- Left outer panel round the goods bin of a delivery robot, 20 a year.
- Datum: top of the cargo floor, midway between the drive wheels. Distances run ahead, behind, and out to the left.
- The floor has M5 threads 209 mm out: 180 mm ahead, 20 and 140 mm behind. Its edge is 224 mm out, from 230 mm ahead to 217 mm behind, then slants in.
- Three blocks are glued to the panel's inner face, 223 mm out. The front two are screwed to the bin's side, 198 mm out, the rear one to a post of the lid's hinge. Their centres are 396 mm up (40 mm ahead and 80 behind) and 351 mm up (181 behind).
- The rear panel's upright corner is 285 mm behind and 185 mm out.
- The roof's top is 461 mm up.
- A lid moves inside the panel. Its skirt hangs down to 411 mm and is 220 mm out, narrowing ahead to 208 mm out at 230 mm ahead.
- People lean on it with up to 100 N. Visible from outside, no screws in sight.

A tall flat panel with folded edges is sheet-metal work: 2 mm 5052, laser-cut, bent and powder coated white. The outer face is 225 mm out, so the three blocks meet its inside and take the lean.

At the foot a flange turns 24 mm inward over the floor's threads, from 200 mm ahead to 160 mm behind. The screws are thus hidden inside. At the rear the sheet bends along the floor's slant and stops 4 mm short of the rear panel's corner.

The front edge turns 25 mm inward, to 200 mm out, which stiffens it and hides the cut. The lid is 208 mm out there, so a full-height flange would block it. The flange therefore ends 146 mm up, and the edge above sweeps back in an arc, reaching the roof 72 mm ahead of the datum.

Strength under a lean near the unsupported front edge is to be tested.

CAD program (CadQuery, mm):

```python
"""Left shroud. The origin is on the ground, 544 mm below the brief's datum; ahead is -x and left is -y."""

import math
import cadquery as cq

CLEAR = {3: 3.4, 4: 4.5, 5: 5.5, 6: 6.6, 8: 9}  # ISO 273 medium
SHEET_T = 2
SHEET_R = 2
STRIP_TOP = 541
FLOOR_T = 3
FLOOR_TOP = STRIP_TOP + FLOOR_T
ROOF_Z = 1005
SHROUD_Y = 225
SHROUD_FRONT = -230
SHROUD_BEND_X = 216
SHROUD_CORNER = (285, 185)
SWEEP, FILLER_Y = ((-226, 690), (-179, 872), (-72, ROOF_Z)), 200
SHROUD_SCREW_X, SHROUD_SCREW_Y = (-180, 20, 140), 209

bend, (a, b, c) = SHEET_T + SHEET_R, SWEEP
inner_y = SHROUD_Y - SHEET_T
angle = math.atan2(SHROUD_Y - SHROUD_CORNER[1], SHROUD_CORNER[0] - SHROUD_BEND_X)
tip = (SHROUD_CORNER[0] - 4 * math.cos(angle), SHROUD_CORNER[1] + 4 * math.sin(angle))

sheet = (
    cq.Workplane("XY", origin=(0, 0, FLOOR_TOP))
    .polyline([
        tip,
        (SHROUD_BEND_X, SHROUD_Y),
        (SHROUD_FRONT, SHROUD_Y),
        (SHROUD_FRONT, FILLER_Y),
        (SHROUD_FRONT + SHEET_T, FILLER_Y),
        (SHROUD_FRONT + SHEET_T, inner_y),
        (SHROUD_BEND_X - SHEET_T * math.tan(angle / 2), inner_y),
        (tip[0] - SHEET_T * math.sin(angle), tip[1] - SHEET_T * math.cos(angle)),
    ])
    .close()
    .extrude(ROOF_Z - FLOOR_TOP)
    .edges("|Z")
    .filter(lambda e: abs(e.Center().y - inner_y) < 1e-3)
    .fillet(SHEET_R)
    .edges("|Z and >Y")
    .fillet(bend)
)

sweep = (
    cq.Workplane("XZ", origin=(0, SHROUD_Y, 0))
    .moveTo(*a)
    .threePointArc(b, c)
    .lineTo(SHROUD_FRONT - 1, ROOF_Z)
    .lineTo(SHROUD_FRONT - 1, a[1])
    .close()
    .extrude(30)
)

flange_corner = (
    cq.Workplane("YZ", origin=(SHROUD_FRONT, 0, 0))
    .polyline([(SHROUD_Y - bend, a[1]), (FILLER_Y, a[1]), (FILLER_Y, a[1] - 14)])
    .close()
    .extrude(SHEET_T)
)

foot_gap = cq.Workplane("XY").box(
    SHROUD_SCREW_X[2] - SHROUD_SCREW_X[0] + 44, 3, bend + 1, centered=False
).translate((SHROUD_SCREW_X[0] - 22, SHROUD_Y - 3, FLOOR_TOP))

foot = (
    cq.Workplane("YZ", origin=(SHROUD_SCREW_X[0] - 20, 0, 0))
    .moveTo(FILLER_Y + 1, FLOOR_TOP)
    .lineTo(SHROUD_Y - bend, FLOOR_TOP)
    .tangentArcPoint((SHROUD_Y, FLOOR_TOP + bend), relative=False)
    .lineTo(SHROUD_Y, FLOOR_TOP + 10)
    .lineTo(inner_y, FLOOR_TOP + 10)
    .lineTo(inner_y, FLOOR_TOP + bend)
    .tangentArcPoint((SHROUD_Y - bend, FLOOR_TOP + SHEET_T), relative=False)
    .lineTo(FILLER_Y + 1, FLOOR_TOP + SHEET_T)
    .close()
    .extrude(SHROUD_SCREW_X[2] - SHROUD_SCREW_X[0] + 40)
)

screw_holes = (
    cq.Workplane("XY", origin=(0, 0, FLOOR_TOP))
    .pushPoints([(x, SHROUD_SCREW_Y) for x in SHROUD_SCREW_X])
    .circle(CLEAR[5] / 2)
    .extrude(SHEET_T)
)

part = sheet.cut(sweep).cut(flange_corner).cut(foot_gap).union(foot).cut(screw_holes)

result = part.mirror("XZ")
```
